This is the fixed body of a flat, hollow joint motor. Depths in mm run from the output face, angles anticlockwise as seen from the rear.
- Two 17×23×4 bearings start at 5.6 and 11.7; a wave washer needs 0.5 behind the front outer ring.
- Stator: depth 4.8 to 11.8, bore Ø27.1, flat 13.2 from the axis at 0°. Its terminals reach radius 20.7, depth 13.6.
- A 16×2 plug with 0.4 corner chamfers passes rearward, 17.9 out at 270°.
- The turning Ø49 ring ends at 12.8, bored Ø48 over its last 0.5; hinder iron dust.
- Driver board: Ø47.1×1, notched R2.65 with R1.6 corners round the frame's screws and R1.15 round the cover's, underside at 18, parts 2.2 below. Locating holes Ø1.5 at radius 20.8, 22.5° and 157.5° (slotted).
- A Ø24 magnet turns at 16.1 to 17.6.
- Cover above the board, notched R2.6 round the frame's screws: four M2 on Ø45 from 45°, entering 2.3.
- Frame at 24: four M3 on Ø43.9 from 0°, entering 4.
- Load: 293 N sideways at the output face, or 660 N sideways at depth 7.6, the front bearing's middle.
- 1,500 a year.

Everything hangs on one axis, so a central tube carries the bearings inside and the stator outside. Aluminium 6061-T6 bar is turned from both sides, then milled and anodised.

The seats are Ø23.02, a slip fit for bonding. Between them a 1.6 mm rib stops the rear outer ring and backs the wave washer. Outside, the tube is Ø27 with a flat 13.15 from the axis, which leaves a 0.05 bond line and keys the stator; a shoulder at 11.8 stops it.

A 1.4 mm floor joins tube and rim, with a slot for the plug, 0.1 clear on each side. A Ø47.6 lip reaches 0.2 into the turning ring's counterbore against dust.

The board rests on a ledge and four screw bosses, located by two Ø1.45 pegs. The rim stops 0.15 below the board's top, so the cover clamps the board even if it is thin. Only four posts, 5 wide, rise to the frame, so the side load bypasses the cover. Pocket corners are R1.6 for milling.

The model, in build123d:

```python
"""Base."""

import math
from build123d import *

OUTER_R = 24.5
LENGTH = 24.0
BASE_FRONT_Z = 13.3
SEAM_Z = 19.0
BASE_END_Z = SEAM_Z - 0.15  # the seam stays open, so that the cover clamps a board that is 0.1 thin
CHAMFER = 0.5
LEAD_IN = 0.3
EDGE = 0.1
CORNER_R = 1.6  # inside corners of the milled pockets
MOUNT_D = 3.0
MOUNT_DEPTH = 4.0
MOUNT_DRILL_D, MOUNT_DRILL_DEPTH = 2.5, 5.0
MOUNTS = 4
QUARTERS = [360 / MOUNTS * k for k in range(MOUNTS)]
POST_CIRCLE_R = 43.9 / 2
POST_R = 2.5
DRILL_ANGLE = 140
BEARING_R = 11.5
BEARING_W = 4.0
SEAT_R = BEARING_R + 0.01  # slip fit, bonded
FRONT_BEARING_Z, REAR_BEARING_Z = 5.6, 11.7
SPACER_Z = FRONT_BEARING_Z + BEARING_W
WASHER_GAP = 0.5
SHEET, SHEETS = 0.35, 20
STACK, STACK_Z = SHEETS * SHEET, 4.8
STRIP_NETS = ["PHA", "PHA", "WINDING", "PHB", "PHB", "GND", "PHC", "PHC"]  # two ways to a phase, and two for the winding's thermistor
STRIP_WAYS, STRIP_PITCH, STRIP_Y = len(STRIP_NETS), 2.0, -17.9
STRIP_L, STRIP_W = STRIP_WAYS * STRIP_PITCH, 2.0
TUBE_R, TUBE_FLAT_X = 13.5, 13.15  # the flat keys the stator
STACK_SEAT_R = 14.2
RIB_R, RIB_Z = 10.4, SPACER_Z + WASHER_GAP  # between the bearings' outer rings
LIP_R, LIP_Z = 23.8, 12.6  # reaches under the rotor ring against dust
WELL_R, WELL_Z = 21.0, 14.3  # room for the coils' ends and the terminal board
FLOOR_Z = REAR_BEARING_Z + BEARING_W
LEDGE_R, RECESS_R = 22.8, 23.7
STRIP_PLAY, STRIP_SLOT_R = 0.1, 0.8  # the slot in the floor that lines the pins up with their socket
PEG_ANGLES, PEG_CIRCLE_R = (22.5, 157.5), 20.8  # two pegs locate the driver board, by a hole and a slot
PEG_D, PEG_EDGE, PEG_BOSS_R = 1.45, 0.2, 1.4
SCREW_D = 2.0
SCREW_DRILL_D, SCREW_TAP_DEPTH, SCREW_DRILL_DEPTH = 1.6, 3.0, 3.7
SCREW_CIRCLE_R = 22.5
SCREW_ANGLE = 45
CLAMP_R = 2.9  # the bosses of base and cover, between which each screw clamps the board
BOARD_T = 1.0
BOARD_Z = SEAM_Z - BOARD_T
UPRIGHT = (Align.CENTER, Align.CENTER, Align.MIN)
OUTWARD = (Align.MIN, Align.CENTER)


def level(z):
    return Plane.XY.offset(z)


def around(angle, x, z):
    return Rot(0, 0, angle) * Pos(x, 0, z)


def section(points):
    """The half section of a round piece, from (radius, z) corners."""
    with BuildSketch(Plane.XZ) as half:
        with BuildLine():
            Polyline(*points, close=True)
        make_face()
    return half.sketch


def blind_hole(d, depth, drill_d, drill_depth, angle=DRILL_ANGLE):
    """A tapped blind hole that goes down from z = 0."""
    point = drill_d / 2 * math.tan(math.radians(90 - angle / 2))
    with BuildPart() as hole:
        revolve(section([(0, 0), (d / 2, 0), (d / 2, -depth), (drill_d / 2, -depth), (drill_d / 2, -drill_depth), (0, -drill_depth - point)]), Axis.Z)
    return hole.part


def rim_slots(circle_r, r, angles=QUARTERS):
    """Round-ended slots that run out through the rim."""
    with BuildSketch() as slots:
        with Locations(*[around(angle, circle_r, 0) for angle in angles]):
            Circle(r)
            Rectangle(2 * r, 2 * r, align=OUTWARD)
    return slots.sketch


def on_circle(sketch, r):
    return [v for v in sketch.vertices() if math.isclose(math.hypot(v.X, v.Y), r, abs_tol=1e-4)]


def lobed(r, boss_r=None, post_r=None, peg_boss_r=None):
    """A disc that gives way to the screw bosses, the posts and the pegs' bosses, with milled corners."""
    with BuildSketch() as disc:
        with Locations(Rot(0, 0, SCREW_ANGLE if boss_r else 0)):
            Circle(r)
        if boss_r:
            with PolarLocations(SCREW_CIRCLE_R, MOUNTS, SCREW_ANGLE):
                Circle(boss_r, mode=Mode.SUBTRACT)
        if post_r:
            with PolarLocations(POST_CIRCLE_R, MOUNTS):
                Circle(post_r, mode=Mode.SUBTRACT)
        if peg_boss_r:
            add(rim_slots(PEG_CIRCLE_R, peg_boss_r, PEG_ANGLES), mode=Mode.SUBTRACT)
        fillet(on_circle(disc, r), CORNER_R)
    return disc.sketch


def strip_slot():
    with BuildSketch() as slot:
        with Locations((0, STRIP_Y)):
            RectangleRounded(STRIP_L + 2 * STRIP_PLAY, STRIP_W + 2 * STRIP_PLAY, STRIP_SLOT_R)
    return slot.sketch


stack_end = STACK_Z + STACK
post_hole = blind_hole(MOUNT_D, MOUNT_DEPTH, MOUNT_DRILL_D, MOUNT_DRILL_DEPTH)
screw_hole = blind_hole(SCREW_D, SCREW_TAP_DEPTH, SCREW_DRILL_D, SCREW_DRILL_DEPTH)
with BuildPart() as base:
    revolve(section([
        (SEAT_R + LEAD_IN, FRONT_BEARING_Z), (TUBE_R - LEAD_IN, FRONT_BEARING_Z), (TUBE_R, FRONT_BEARING_Z + LEAD_IN), (TUBE_R, stack_end),
        (STACK_SEAT_R, stack_end), (STACK_SEAT_R, WELL_Z), (WELL_R, WELL_Z), (WELL_R, LIP_Z), (LIP_R, LIP_Z), (LIP_R, BASE_FRONT_Z),
        (OUTER_R - EDGE, BASE_FRONT_Z), (OUTER_R, BASE_FRONT_Z + EDGE), (OUTER_R, LENGTH - CHAMFER), (OUTER_R - CHAMFER, LENGTH),
        (STACK_SEAT_R, LENGTH), (STACK_SEAT_R, FLOOR_Z), (SEAT_R + LEAD_IN, FLOOR_Z), (SEAT_R, FLOOR_Z - LEAD_IN),
        (SEAT_R, REAR_BEARING_Z), (RIB_R, REAR_BEARING_Z), (RIB_R, RIB_Z), (SEAT_R, RIB_Z), (SEAT_R, FRONT_BEARING_Z + LEAD_IN),
    ]), Axis.Z)
    with BuildSketch(level(STACK_Z)):  # flat on the tube
        with Locations((TUBE_FLAT_X, 0)):
            Rectangle(TUBE_R, 2 * TUBE_R, align=OUTWARD)
    extrude(amount=STACK, mode=Mode.SUBTRACT)
    with BuildSketch(level(BASE_END_Z)):  # only the posts rise above the seam
        Circle(OUTER_R + 1)
        add(rim_slots(POST_CIRCLE_R, POST_R), mode=Mode.SUBTRACT)
    extrude(amount=LENGTH - BASE_END_Z, mode=Mode.SUBTRACT)
    for outline, z in ((lobed(RECESS_R, post_r=POST_R), BOARD_Z), (lobed(LEDGE_R, CLAMP_R, POST_R, PEG_BOSS_R), FLOOR_Z)):
        with BuildSketch(level(z)):  # the board's ledge, and the room under it
            add(outline)
        extrude(amount=BASE_END_Z - z, mode=Mode.SUBTRACT)
    with Locations(*[around(angle, PEG_CIRCLE_R, BOARD_Z) for angle in PEG_ANGLES]):
        Cylinder(PEG_D / 2, BASE_END_Z - BOARD_Z, align=UPRIGHT)
    chamfer(base.edges(Select.LAST).group_by(Axis.Z)[-1], PEG_EDGE)
    with Locations((0, 0, LENGTH)), PolarLocations(POST_CIRCLE_R, MOUNTS):
        add(post_hole, mode=Mode.SUBTRACT)
    with Locations((0, 0, BOARD_Z)), PolarLocations(SCREW_CIRCLE_R, MOUNTS, SCREW_ANGLE):
        add(screw_hole, mode=Mode.SUBTRACT)
    with BuildSketch(level(WELL_Z)):
        add(strip_slot())
    extrude(amount=FLOOR_Z - WELL_Z, mode=Mode.SUBTRACT)

result = base.part
```
